Design the link between elbow and wrist of an outdoor robot arm that lifts 2 kg. It holds two joint modules on parallel axes 245 mm apart, both entering from the +z side.

| | Elbow | Wrist |
|---|---|---|
| Output face at z | 72 | 46 |
| Module diameter | 72 mm | 52 mm |
| Module body ends at z | 9 | −2 |
| Circuit board behind it | 68 mm | 49.5 mm |
| Radial M3 screws | 6 at z 48.5 | 3 at z 26.5 |
| Rubber band over the screws | 82 mm outside, 9 mm wide | 60 mm outside, 9 mm wide |

The upper arm turns past at z 54, and at the other end the wrist housing at z 32. A 2.4 mm cable joins the boards, which must be reachable from the −z side, down to z −40 with a cover on. The elbow carries 17 Nm. Sixty are needed a year.

Two accurate parallel bores and a short run point to milling from solid 6061-T6, from both sides. The nine radial screw holes are then drilled and countersunk from around the barrels, in six positions of an indexing table. Each module slides in from the front. At the elbow it meets a 1.5 mm shoulder; at the wrist the pocket leaves none, so the radial screws set its depth. The bores run on through the back, so both boards can be reached there.

The outline joins an 82 mm and a 60 mm round. A pocket from the back, 26 mm deep, leaves side walls of 4 to 3.5 mm and gives the cable its way. Six lugs in it take M2.5 cover screws. On the front a long hollow removes metal between the barrels, and the pocket's floor steps up beneath it, leaving about 4 mm at the thinnest.

Strength doesn't govern. If 17 Nm is carried by the two side walls alone, 66 mm apart, each takes 260 N on at least 3.5 x 25 mm, or 3 MPa. The front ends at z 53 at the elbow and z 31 at the wrist, 1 mm clear of the upper arm and of the wrist housing. Paint protects the outside.

The model, in CadQuery:

```python
"""Forearm."""

import math
import cadquery as cq

FOREARM = 245
UPPER_Y = 72
FORE_BACK = -23
FORE_FLOORS = (3, 9, 14)
COVER_THREAD = 7.5
J4_Y = 46
FORE_SCREWS = [(x, side * y) for x, y in ((48, 27), (125, 23), (203, 20)) for side in (-1, 1)]
BAND_W = 9
BAND_T = 1
PITCH = {2.5: 0.45}
CLEAR = {3: 3.4}
SUNK_HEAD = {3: (6.72, 2)}  # ISO 10642: head, key


class Drive:
    """One size of joint module. Its z runs from the output face to the board at the back."""

    def __init__(
        self,
        link_d,
        d,
        flange,  # diameter, thickness
        roller,  # crossed roller bearing: bore, outside, width
        cup,  # flexspline: length, boss diameter, boss thickness, bolt circle, thread
        ball,  # rotor bearings: bore, outside, width
        motor,  # outside, air gap diameter, rotor bore, stack, end winding
        board,  # diameter, screw circle, screw length
        radial,  # screws to the link: number, length
    ):
        self.link_d = link_d
        self.d = d
        self.board = board
        self.radial = radial
        self.roller_z = flange[1] + 0.5
        self.boss_z = self.roller_z + roller[2]
        self.radial_z = self.boss_z + roller[2] / 2
        self.mouth_z = self.radial_z - BAND_W / 2
        self.motor_z = self.boss_z + cup[0]
        self.winding_z = self.motor_z + 1 + ball[2]
        self.stack_z = self.winding_z + motor[4]
        self.end_z = self.stack_z + motor[3] + motor[4] + 2


LARGE = Drive(link_d=82, d=72, flange=(50, 8), roller=(30, 55, 10), cup=(14.5, 35, 3, 23, 4),
              ball=(17, 26, 5), motor=(50, 35, 26, 14, 4), board=(68, 59, 25), radial=(6, 10))
SMALL = Drive(link_d=60, d=52, flange=(33, 7), roller=(20, 36, 8), cup=(11.5, 25, 2.5, 15, 3),
              ball=(12, 18, 4), motor=(38, 25, 18, 8, 3), board=(49.5, 43, 16), radial=(3, 8))


def level(z):
    return cq.Workplane("XY", origin=(0, 0, z))


def tapped(body, m, points, z, depth):
    """Blind threads, with the tap drill going three pitches deeper."""
    threads = level(z).pushPoints(points).circle(m / 2).extrude(depth)
    drills = level(z).pushPoints(points).circle((m - PITCH[m]) / 2).extrude(depth + 3 * PITCH[m])
    return body.cut(threads).cut(drills)


def countersunk(m, start, depth):
    """A hole for an ISO 10642 head, going in along -x; start is the x of the head's top."""
    head, bore = SUNK_HEAD[m][0], CLEAR[m]
    profile = [(0, -2), (head + 0.2, -2), (head + 0.2, -0.1), (bore, (head - bore) / 2), (bore, depth), (0, depth)]
    return (
        cq.Workplane("XY")
        .polyline([(start - z, d / 2) for d, z in profile])
        .close()
        .revolve(360, (0, 0), (1, 0))
    )


def lever(z, ra, rb):
    """The outline round two circles."""
    spread = math.acos((ra - rb) / FOREARM)
    c, s = math.cos(spread), math.sin(spread)
    return (
        level(z)
        .moveTo(ra * c, ra * s)
        .threePointArc((-ra, 0), (ra * c, -ra * s))
        .lineTo(FOREARM + rb * c, -rb * s)
        .threePointArc((FOREARM + rb, 0), (FOREARM + rb * c, rb * s))
        .close()
    )


def module_seat(j, x, z, depth):
    """The bore and shoulder of the link that holds a module, and its countersunk screws under the band."""
    profile = [(0, j.mouth_z), (j.d + 1, j.mouth_z), (j.d, j.mouth_z + 0.5), (j.d, j.end_z),
               (j.board[0] + 1, j.end_z), (j.board[0] + 1, depth), (0, depth)]
    seat = cq.Workplane("XZ").polyline([(d / 2, h) for d, h in profile]).close().revolve(360, (0, 0), (0, 1))
    screw = countersunk(3, (j.link_d - 2 * BAND_T - 0.5) / 2, 6).translate((0, 0, j.radial_z))
    for k in range(j.radial[0]):
        seat = seat.union(screw.rotate((0, 0, 0), (0, 0, 1), 30 + k * 360 / j.radial[0]))
    return seat.rotate((0, 0, 0), (1, 0, 0), 180).translate((x, 0, z))


BIG_R, SMALL_R = LARGE.link_d / 2, SMALL.link_d / 2


def scoop(x0, x1, z0, z1, depth, crown):
    """A long, crowned hollow for a link's inner face, between two barrels."""
    a, b = cq.Vector(x0, 0, z0), cq.Vector(x1, 0, z1)
    half, up = (b - a).Length / 2, (b - a).normalized().cross(cq.Vector(0, 1, 0))
    radius = (half**2 + depth**2) / (2 * depth)
    centre = (a + b) * 0.5 + up * (radius - depth)
    return (
        cq.Workplane("XY", origin=centre.toTuple())
        .moveTo(radius + crown, -45)
        .threePointArc((radius, 0), (radius + crown, 45))
        .lineTo(0, 45)
        .lineTo(0, -45)
        .close()
        .revolve(360, (0, 0), (0, 1))
    )


def forearm_pocket():
    """The pocket, with a lug from the wall to each cover screw."""
    height = FORE_FLOORS[0] - FORE_BACK
    lugs = (
        level(FORE_BACK)
        .pushPoints([(x, y + math.copysign(20, y)) for x, y in FORE_SCREWS])
        .slot2D(49, 9, 90)
        .extrude(height)
    )
    return (
        lever(FORE_BACK, BIG_R - 4, SMALL_R - 3.5)
        .extrude(height)
        .cut(lugs)
        .edges("|Z")
        .filter(lambda e: e.Center().x > 10 and abs(e.Center().y) > 27.5)  # where the lugs meet the wall
        .fillet(5.5)
    )


elbow, wrist = UPPER_Y - LARGE.mouth_z - BAND_W, J4_Y - SMALL.mouth_z - BAND_W

arm = lever(FORE_BACK, BIG_R, SMALL_R).extrude(elbow - FORE_BACK)
arm = arm.cut(
    cq.Workplane("XY").box(FOREARM / 2 + 50, 100, elbow - wrist, centered=(False, True, False))
    .translate((FOREARM / 2, 0, wrist))
)
arm = arm.cut(scoop(BIG_R + 2, FOREARM - SMALL_R - 2, elbow, wrist, 16, 14))
arm = arm.union(level(elbow).circle(BIG_R - BAND_T).extrude(BAND_W))
arm = arm.union(level(wrist).center(FOREARM, 0).circle(SMALL_R - BAND_T).extrude(BAND_W))

arm = arm.cut(forearm_pocket())
for (length, width, x), floor in zip(((186, 34, 103), (92, 44, 56)), FORE_FLOORS[1:]):  # the floor steps up under the scoop
    room = level(FORE_FLOORS[0]).center(x, 0).rect(length, width).extrude(floor - FORE_FLOORS[0])
    arm = arm.cut(room.edges("|Z").fillet(11))

arm = arm.cut(module_seat(LARGE, 0, UPPER_Y, 100))
arm = arm.cut(module_seat(SMALL, FOREARM, J4_Y, 100))
arm = tapped(arm, 2.5, FORE_SCREWS, FORE_BACK, COVER_THREAD)

result = arm
```
